- Closes the underside of a robot chassis and carries its battery and electronics. 100 a year.
- Datum: centre of the body; x across, y lengthwise, in mm.
- Walls surround it: inside faces at x = ±112 as far as y = ±99, then slanting in to x = ±46 at the bulkheads, y = ±189.5.
- M5 screws from below enter end rails at (±26, ±178) and corner blocks at (±102, ±80).
- M4 clinch nuts (5.4 holes): battery (±104, ±20); switchgear (±23, 66), (±37, 66), (±83, 66).
- M3 clinch standoffs (4.2 holes): drivers (±26, ±95), (±26, ±155), (±62, ±155), (±87, ±102); control board (±51, -50), (±51, -82), (-11.5, -82).
- The drivers shed heat into it through soft pads.
- Battery: 2.2 kg, 65 N at three times its weight.
- Sand and splashes below.

This part is a hole pattern with a stiff plate round it, so it is one flat piece of 5052-H32 with no bends, laser-cut and anodised. Aluminium also spreads the drivers' heat.

It is 3 mm thick, enough for clinched nuts and standoffs to grip. Taken as a beam between the end rails alone, 65 × 356 / 4 / 334 mm³ gives 17 MPa, so thickness is not a question of strength.

The outline follows the walls with a 0.5 mm gap all round: 223 mm wide, 378 mm long and 92 mm across the ends. The gap lets the walls go on after the floor is built up; it is then filled with sealant, since an open gap would let sand and splashes in to the electronics. The corners are rounded by 3 mm at the walls' bends and 2 mm at the ends.

The eight M5 holes are 5.5 mm, to take up small errors between rails and blocks. The 31 clinch holes are drilled in a jig, because their grip depends on their diameter.

The model, in build123d:

```python
"""Floor."""

import math
from build123d import *

WHEELBASE = 450
TOWER_GAP, PLATE_T = 55, 8
BEND_R = 3
SHEET_T = 3
SIDE_X = 115
SIDE_Y = 100
NOSE_X = 50
NOSE_Y = WHEELBASE / 2 - TOWER_GAP / 2 - PLATE_T
FACET = math.degrees(math.atan2(SIDE_X - NOSE_X, NOSE_Y - SIDE_Y))  # the wall's bend
INSIDE_X = SIDE_X - SHEET_T
SEAM = 0.5  # gap at the edges of sheets
BAR_H = 20
CROSSBAR_Y = 80
RAIL_FLOOR_SCREW = (26, 178)
BLOCK_X = INSIDE_X - BAR_H / 2
STRAP_Y = 20
STRAP_SCREW_X = 104
DRIVER, DRIVER_Y, CONTROL, CONTROL_Y = (132, 68), 125, (110, 40), -66
WING_X, WING_LOW, WING_TOP = 91, -37, -9  # the driver's wings carry its brake relays
BOARD_HOLE_EDGE, DRIVER_PROP_X, CONTROL_PROP_X = 4, 26, -11.5  # more screws beside the sockets
POWER_ROW_Y = 66
FUSE_X, CONTACTOR_X, BUSBAR_X, UNIT_SCREWS = -60, 0, 60, 46
CLEAR = {3: 3.4, 4: 4.5, 5: 5.5, 6: 6.6}
SIDES = (-1, 1)


def outline(corners, plane=Plane.XY):
    """A sketch through corners; a third number rounds that corner or, if negative, chamfers it."""
    with BuildSketch(plane) as sketch:
        Polygon(*[c[:2] for c in corners], align=None)
        for x, y, size in (c for c in corners if len(c) == 3):
            corner = sketch.vertices().sort_by_distance((x, y, 0))[0]
            fillet(corner, size) if size > 0 else chamfer(corner, -size)
    return sketch.sketch


def both_sides(half):
    """The corners of the right half, and their mirror image."""
    return [*half, *[(-x, *rest) for x, *rest in reversed(half)]]


def facet_x(y, inset=0):
    """Half the body's width at y, inset from the wall's outside."""
    return SIDE_X - (y - SIDE_Y) * math.tan(math.radians(FACET)) - inset / math.cos(math.radians(FACET))


def bend_y(inset):
    return SIDE_Y - inset * math.tan(math.radians(FACET / 2))


def board_holes(size):
    return [(sx * (size[0] / 2 - BOARD_HOLE_EDGE), sy * (size[1] / 2 - BOARD_HOLE_EDGE)) for sx in SIDES for sy in SIDES]


FLOOR_SCREWS = [(sx * x, sy * y) for x, y in (RAIL_FLOOR_SCREW, (BLOCK_X, CROSSBAR_Y)) for sx in SIDES for sy in SIDES]
STRAP_SCREWS = [(sx * STRAP_SCREW_X, sy * STRAP_Y) for sx in SIDES for sy in SIDES]
POWER_SCREWS = [(x + s * UNIT_SCREWS / 2, POWER_ROW_Y) for x in (FUSE_X, CONTACTOR_X, BUSBAR_X) for s in SIDES]
DRIVER_HOLES = both_sides([max(board_holes(DRIVER)), (WING_X - BOARD_HOLE_EDGE, (WING_LOW + WING_TOP) / 2), *[(DRIVER_PROP_X, s * (DRIVER[1] / 2 - BOARD_HOLE_EDGE)) for s in SIDES]])
CONTROL_HOLES = board_holes(CONTROL) + [(CONTROL_PROP_X, BOARD_HOLE_EDGE - CONTROL[1] / 2)]
STANDOFFS = [(x, s * (DRIVER_Y + y)) for s in SIDES for x, y in DRIVER_HOLES] + [(x, CONTROL_Y + y) for x, y in CONTROL_HOLES]
CLINCH_HOLE, STANDOFF_HOLE = 5.4, 4.2  # for M4 clinch nuts and M3 standoffs

inset, end = SHEET_T + SEAM, NOSE_Y - SEAM
edge = [(facet_x(end, inset), -end, 2), (SIDE_X - inset, -bend_y(inset), BEND_R), (SIDE_X - inset, bend_y(inset), BEND_R), (facet_x(end, inset), end, 2)]
with BuildPart() as floor:
    extrude(outline(both_sides(edge)), amount=SHEET_T)
    for places, d in ((FLOOR_SCREWS, CLEAR[5]), (STRAP_SCREWS + POWER_SCREWS, CLINCH_HOLE), (STANDOFFS, STANDOFF_HOLE)):
        with Locations(*places):
            Hole(d / 2)

result = floor.part
```
